The hollow upper arm of a welding robot has an oblong hole in its side, left from casting, with cables running behind it. It needs a cover. The hole is 55 × 23 mm, in the middle of a milled recess 102 × 44 with 10 mm corners, 2 mm below the arm's surface. Two M4 threads lie on the long middle line, 80 mm apart. There is no load, only spatter and grinding dust, and cables should not be able to work their way out. A hundred a year.

I fill the recess with a plain plate of 2 mm aluminium 5052, laser-cut, tumbled and painted. Two millimetres brings it flush with the arm, so only the screw heads stand proud, and metal keeps hot spatter off the cables.

The plate is 100 × 42 with 10 mm corners, which leaves 1 mm all round for paint and placing. It overlaps the hole by 9.5 at the sides and 22.5 at the ends. The ends have room for the two screws, in 4.5 holes 10 mm from the edge.

The part in FreeCAD (millimetres):

```python
"""Core cover."""

import FreeCAD as App
import Part
from FreeCAD import Vector
import math

Z = Vector(0, 0, 1)
CLEAR = {3: 3.4, 4: 4.5, 5: 5.5, 6: 6.6, 8: 9, 10: 11, 12: 13.5, 16: 17.5}  # ISO 273 medium


def grid(xs, ys, zs):
    """Every place that these coordinates give; each is a number or a list."""
    xs, ys, zs = ([v] if isinstance(v, (int, float)) else v for v in (xs, ys, zs))
    return [Vector(x, y, z) for x in xs for y in ys for z in zs]


def pair(half, middle=0):
    return [middle - half, middle + half]


CAP_T = 2
CORE_COVER = (100, 42, 10)
CORE_SCREWS = grid(pair(40), 0, 0)


def drill(shape, spots, d, depth):
    """A plain hole."""
    return shape.cut([Part.makeCylinder(d / 2, depth, p, -Z) for p in spots])


def slab(length, width, corner, z0, z1):
    box = Part.makeBox(length, width, z1 - z0, Vector(-length / 2, -width / 2, z0))
    upright = [
        e for e in box.Edges
        if math.isclose(e.BoundBox.ZLength, z1 - z0, abs_tol=1e-3)
        and e.BoundBox.XLength < 1e-3
        and e.BoundBox.YLength < 1e-3
    ]
    return box.makeFillet(corner, upright)


cover = slab(*CORE_COVER, 0, CAP_T)
cover = drill(cover, [p + Z * CAP_T for p in CORE_SCREWS], CLEAR[4], CAP_T)

result = cover
Part.show(result)
```
